Please design a holder for the fold mirror of a welding camera. The mirror is a glass disc, 40 mm across and 3 mm thick, with its reflecting side toward the camera arm. The arm offers a flat face 52 mm wide, with M3 threads on a 38 mm square round the mirror's centre. Between glass and arm lies an O-ring of 34 mm bore and 3 mm cord, which keeps dust out. In the middle position the glass stands 2.4 mm off the arm.

The fitter must be able to tilt the mirror by 0.9° in any direction, to centre the picture, and it must then stay put while the robot moves. No glue on the glass, please: it gets replaced. One per cell, 200 cells a year.

The O-ring can be seal and spring at once. The mirror lies in a pocket and the ring pushes it against the floor, so no glue is needed. Four M3 screws pull the cover toward the arm; turning them unequally tilts it. Only the ring's push loads them, which is too little to keep them from turning as the robot shakes, so they go in with medium threadlocker and the picture is centred before it cures.

The pocket is 40.1 mm wide and 4.5 mm deep. The 3 mm glass leaves 1.5 mm, which keeps the ring centred and leaves 0.9 mm between cover and arm for tilting. At mid position the ring is squeezed 0.6 mm. A tilt of 0.9° changes that by 18.5 × tan 0.9° = 0.3 mm, so it still seals all round.

The blank is laser-cut from 7.94 mm 6061 plate, 52 mm square to match the arm. That leaves 3.4 mm of floor behind the glass, so the screws do not bend it. Pocket and 3.4 mm screw holes are machined, then the piece is tumbled and anodised.

The part in build123d (millimetres):

```python
"""Mirror cover."""

import math
from collections import namedtuple
from functools import cache
from build123d import *

X, Y, Z = Vector(1, 0, 0), Vector(0, 1, 0), Vector(0, 0, 1)
LEAD = 0.5  # lead-in chamfer
EDGE_BREAK = 0.5  # on the cut edges that a hand meets
RAMP_L, RAMP_ANGLE = 2.5, 20  # lead-in where a seal passes
RAMP = RAMP_L * math.tan(math.radians(RAMP_ANGLE))
POINT = 0.3  # height of a 118 degree drill point, in diameters
PITCH = {3: 0.5, 4: 0.7, 5: 0.8, 6: 1, 8: 1.25, 10: 1.5, 12: 1.75, 14: 2, 16: 2, 25: 1.5, 26: 1, 30: 1, 31: 1, 36: 1.5}
TAP_DRILL = {3: 2.5, 4: 3.3, 5: 4.2, 6: 5, 8: 6.8, 10: 8.5, 12: 10.2, 14: 12, 16: 14, 25: 23.5, 26: 25, 30: 29, 31: 30.1, 36: 34.5}
CLEAR = {3: 3.4, 4: 4.5, 5: 5.5, 6: 6.6, 8: 9, 10: 11, 12: 13.5, 14: 15.5, 16: 18}
Hole = namedtuple("Hole", "at way d depth kind")


def on(at, way, across=None):
    """The place at a point whose z axis looks along way."""
    way = Vector(way)
    return Plane(Vector(at), x_dir=Vector(across or (Y if abs(way.X) > 0.9 else X)), z_dir=way).location


def grid(width, height, u=0, v=0):
    return [(u + a * width / 2, v + b * height / 2) for a, b in ((-1, -1), (1, -1), (1, 1), (-1, 1))]


def oblong(width, height, radius, u=0, v=0):
    """An outline: (u, v, corner radius), anticlockwise."""
    return [(*corner, radius) for corner in grid(width, height, u, v)]


def holes(face, d, depth, kind, spots=((0, 0),), below=0):
    """Holes into a face, which is a place whose z axis looks out of the metal."""
    plane = Plane(face)
    return [Hole(plane.from_local_coords((u, v, -below)), -plane.z_dir, d, depth, kind) for u, v in spots]


BRANCH_W = 52
FOLD_D = 40
FOLD_POCKET = 4.5
FOLD_COVER_T = 7.94
FOLD_COVER = oblong(BRANCH_W, BRANCH_W, 3)
FOLD_SCREWS = grid(38, 38)
FOLD_COVER_HOLES = holes(on(Z * FOLD_COVER_T, Z), FOLD_D + 0.1, FOLD_POCKET, "seat") + holes(on(Z * FOLD_COVER_T, Z), CLEAR[3], FOLD_COVER_T, "thru", FOLD_SCREWS)


def corners(outline):
    """Each corner of an outline as (arc's start, middle, end, signed radius); a sharp corner is one point three times."""
    out = []
    for k, corner in enumerate(outline):
        a, b, c = (Vector(*p[:2]) for p in (outline[k - 1], corner, outline[(k + 1) % len(outline)]))
        radius = corner[2] if len(corner) > 2 else 0
        back, ahead = (a - b).normalized(), (c - b).normalized()
        half = math.radians(back.get_angle(ahead)) / 2
        run = radius / math.tan(half) if radius else 0
        middle = b + (back + ahead).normalized() * (radius / math.sin(half) - radius) if radius else b
        out.append((b + back * run, middle, b + ahead * run, math.copysign(radius, ahead.cross(back).Z)))
    return out


def sheet_of(outline):
    """The face inside an outline."""
    edges, bends = [], corners(outline)
    for (start, middle, end, radius), following in zip(bends, bends[1:] + bends[:1]):
        if radius:
            edges.append(Edge.make_three_point_arc(start, middle, end))
        if (following[0] - end).length > 1e-6:
            edges.append(Edge.make_line(end, following[0]))
    return Face(Wire(edges))


def spun(profile, place=Location()):
    """A solid of revolution about the place's z axis from (r, z, corner radius) points."""
    return Solid.revolve(sheet_of(profile).moved(Plane.XZ.location), 360, Axis.Z).moved(place)


def drilled_to(hole):
    """How deep the drill's full diameter goes ahead of a tap or reamer."""
    return hole.depth + (3 * PITCH[hole.d] if hole.kind == "tap" else 1.5)


@cache
def cutter(d, depth, kind):
    r, floor = d / 2, [(d / 2, depth), (0, depth)]
    if kind == "blind":
        floor = [(r, depth), (0, depth + POINT * d)]
    if kind in ("tap", "ream"):
        core, deep = TAP_DRILL[d] if kind == "tap" else d - 0.2, drilled_to(Hole(0, 0, d, depth, kind))
        floor = [(r, depth), (core / 2, depth), (core / 2, deep), (0, deep + (POINT * core if d <= 25 else 0))]
    mouth = {"sunk thru": [(r + EDGE_BREAK, 0), (r, EDGE_BREAK)], "seat": [(r + LEAD, 0), (r, LEAD)], "seal seat": [(r + RAMP, 0), (r, RAMP_L)]}.get(kind, [(r, 0)])
    return spun([(0, 0), *mouth, *floor])


def cut(*solids):
    add(list(solids), mode=Mode.SUBTRACT)


def drill(hole_list):
    for size in dict.fromkeys(h[2:] for h in hole_list):
        cut(*(cutter(*size).moved(on(h.at, h.way)) for h in hole_list if h[2:] == size))


outline = FOLD_COVER
thickness = FOLD_COVER_T
rounds = ()
windows = ()
hole_list = FOLD_COVER_HOLES

with BuildPart() as part:
    with BuildSketch():
        add(sheet_of(outline)) if isinstance(outline, list) else Circle(outline / 2)
        for d, spots in rounds:
            with Locations(*spots):
                Circle(d / 2, mode=Mode.SUBTRACT)
        for window in windows:
            add(sheet_of(window), mode=Mode.SUBTRACT)
    extrude(amount=thickness)
    drill(hole_list)

result = part.part
```
